This is the top plate of a screw fastening machine, between cabinet, axes and hood. Plan centre is the datum, x right, y back.

- Cabinet: 800 x 700 outside, 40 mm rails round the edge and one across beneath the plate at y 76 to 116, M6 threads at (0/±300, ±330).
- Hood: M8 screws reaching 8.4 below its seat at (±375, -162.5/237.5) and (±200, 325); its rear sill covers the rear M6 positions.
- Feeding axis: M6 screws (±51, -172/168), 5 mm pins (0, -172/168); foot x ±64, y -268.5 to 285, widening to x -151 before y -230.
- Gantry feet: 15 x 120, centred (±170, 240); M8 at y 195/240/285, pins at 216/264.
- Cable holes: 76 at (305, 262); 30 at (-195, -60), (308, 56); 25 at (±335, -258); 20 at (303, -225); 11 at (55, -219/264).
- M4 threads: duct (308, -104/136), earth below (-141, 250).

It carries 80 kg and 1,270 N of side thrust at 347 height, indoors. Thirty a year.

The axes need one common plane and firm threads; the rest is holes. I take 10 mm S235 plate, laser-cut to 800 x 700 and drilled. In steel the hood's M8 screws hold well in 8.4 mm of thread, and they end 1.6 mm short of the rails beneath.

A laser-cut plate isn't flat enough for the gantry and the feeding axis. Their seats are therefore milled 1 mm deep in one clamping, 4 mm larger than the feet all round, and stay free of paint. The gantry seats come out 23 mm wide, so their corners have an 11 mm radius.

The dowel holes are reamed to 4.98 mm, so that they keep their pins. The six cabinet screws are countersunk, because the hood's sill lies flat over the rear three. The earth thread is blind, from below, and the plate stays free of paint around it, for the lug. The outer corners are rounded to 5 mm.

The part in CadQuery (millimetres):

```python
"""Table."""

import cadquery as cq

SIDES = (-1, 1)
PITCH = {3: 0.5, 4: 0.7, 5: 0.8, 6: 1, 8: 1.25, 12: 1.75}
CORE = {3: 2.5, 4: 3.3, 5: 4.2, 6: 5, 8: 6.8, 12: 10.2}
CLEAR = {3: 3.4, 4: 4.5, 5: 5.5, 6: 6.6, 8: 9}
SUNK_HEAD = 2.24  # ISO 10642, times the thread
DOWEL_TIGHT = 0.02  # the hole that keeps a dowel is reamed under size; its mate is H7
SHEET = 1.5
WIDTH, DEPTH = 800, 700
TUBE = 40
TUBE_R = 5
TABLE_T = 10
SEAT_DEPTH, SEAT_MARGIN, SEAT_R = 1, 4, 11  # bare seats for the gantry posts and the Y module, milled in one set-up
POST_Y = (DEPTH - TUBE) / 2
TABLE_SCREW_X = (-300, 0, 300)
TABLE_PORTS = [(-335, -258, 25), (335, -258, 25), (303, -225, 20)]
LOOM_HOLE = (305, 262)
LOOM_D = 76
Y_PORT = (-195, -60)
Y_PORT_D = 30
PROFILE = 40
HOOD_W = 790
HOOD_Y0 = -270
HOOD_Y1 = 345
HOOD_D = HOOD_Y1 - HOOD_Y0
HOOD_Y = (HOOD_Y0 + HOOD_Y1) / 2
HOOD_POST_X, HOOD_POST_Y = (HOOD_W - PROFILE) / 2, (HOOD_D - PROFILE) / 2
HOOD_BOLT = 200  # from the middle of a bottom rail
MODULE_L = 505
MODULE_W = 120
END_T = 10
BELT_CENTRES = 115
MOTOR_MARGIN, COVER_DEPTH = 36, 27 + SHEET
LIMIT_Y = -55
LEAD_HOLES = [(x, LIMIT_Y) for x in (11, MODULE_L - 11)]  # for the limit switches' leads
GANTRY_X = 170
GANTRY_Y = 180
GANTRY_T = 15
GANTRY_D = 120
GANTRY_BOLTS, GANTRY_DOWELS = (15, 60, 105), (36, 84)
X_ORIGIN = 228
Y_ORIGIN = -230
MOUNT_HOLES = [(X_ORIGIN + s * GANTRY_X, t * 51) for s in SIDES for t in SIDES]
MOUNT_DOWELS = [(X_ORIGIN + s * GANTRY_X, 0) for s in SIDES]
DUCT_AT = (308, 16)
DUCT_SCREW_Y = 120
DUCT_PORT_Y = 40
TABLE_EARTH = (-141, 250)


def about(size, middle=0):
    return middle - size / 2, middle + size / 2


def seat(xs, ys):
    """The pocket under a foot, with a margin all round."""
    (x0, x1), (y0, y1) = xs, ys
    return (
        cq.Workplane("XY", origin=((x0 + x1) / 2, (y0 + y1) / 2, TABLE_T))
        .rect(x1 - x0 + 2 * SEAT_MARGIN, y1 - y0 + 2 * SEAT_MARGIN)
        .extrude(-SEAT_DEPTH)
        .edges("|Z")
        .fillet(SEAT_R)
    )


def tapped(size, depth, point):
    """A blind thread from the underside, drilled three pitches deeper."""
    core, drill = CORE[size], depth + 3 * PITCH[size]
    return (
        cq.Workplane("XZ", origin=(*point, 0))
        .polyline([
            (0, 0),
            (size / 2, 0),
            (size / 2, depth),
            (core / 2, depth),
            (core / 2, drill),
            (0, drill + 0.3 * core),
        ])
        .close()
        .revolve(360, (0, 0, 0), (0, 1, 0))
    )


def hood_bolts():
    return [(s * HOOD_POST_X, HOOD_Y + t * HOOD_BOLT) for s in SIDES for t in SIDES] + [(s * HOOD_BOLT, HOOD_Y + HOOD_POST_Y) for s in SIDES]


def table_dowels():
    """For the gantry posts and the Y module."""
    return [(s * GANTRY_X, GANTRY_Y + y) for s in SIDES for y in GANTRY_DOWELS] + [(-y, Y_ORIGIN + x) for x, y in MOUNT_DOWELS]


# the workplane stays on the table's top
table = (
    cq.Workplane("XY", origin=(0, 0, TABLE_T))
    .rect(WIDTH, DEPTH)
    .extrude(-TABLE_T)
    .edges("|Z")
    .fillet(TUBE_R)
)

# a belt cover's edges across the module
near, far = -MODULE_W / 2 - 4, BELT_CENTRES + MOTOR_MARGIN
front = Y_ORIGIN - END_T - COVER_DEPTH
feet = [((near, -near), (front, Y_ORIGIN + MODULE_L + END_T)), ((-far, -near), (front, Y_ORIGIN))]
posts = [(about(GANTRY_T, s * GANTRY_X), (GANTRY_Y, GANTRY_Y + GANTRY_D)) for s in SIDES]
for xs, ys in feet + posts:
    table = table.cut(seat(xs, ys))

ports = [
    *TABLE_PORTS,
    (*LOOM_HOLE, LOOM_D),
    (*Y_PORT, Y_PORT_D),
    (DUCT_AT[0], DUCT_AT[1] + DUCT_PORT_Y, Y_PORT_D),
    *[(-y, Y_ORIGIN + x, 11) for x, y in LEAD_HOLES],
]
for x, y, d in ports:
    table = table.pushPoints([(x, y)]).hole(d)

table = (
    table
    .pushPoints([(x, s * POST_Y) for x in TABLE_SCREW_X for s in SIDES])
    .cskHole(CLEAR[6], SUNK_HEAD * 6, 90)
    .pushPoints(hood_bolts())
    .hole(8)
    .pushPoints([(s * GANTRY_X, GANTRY_Y + y) for s in SIDES for y in GANTRY_BOLTS])
    .hole(CLEAR[8])
    .pushPoints(table_dowels())
    .hole(5 - DOWEL_TIGHT)
    .cut(tapped(4, 6.1, TABLE_EARTH))
    .pushPoints([(y, Y_ORIGIN + x) for x, y in MOUNT_HOLES])
    .hole(6)
    .pushPoints([(DUCT_AT[0], DUCT_AT[1] + s * DUCT_SCREW_Y) for s in SIDES])
    .hole(4)
)

result = table
```
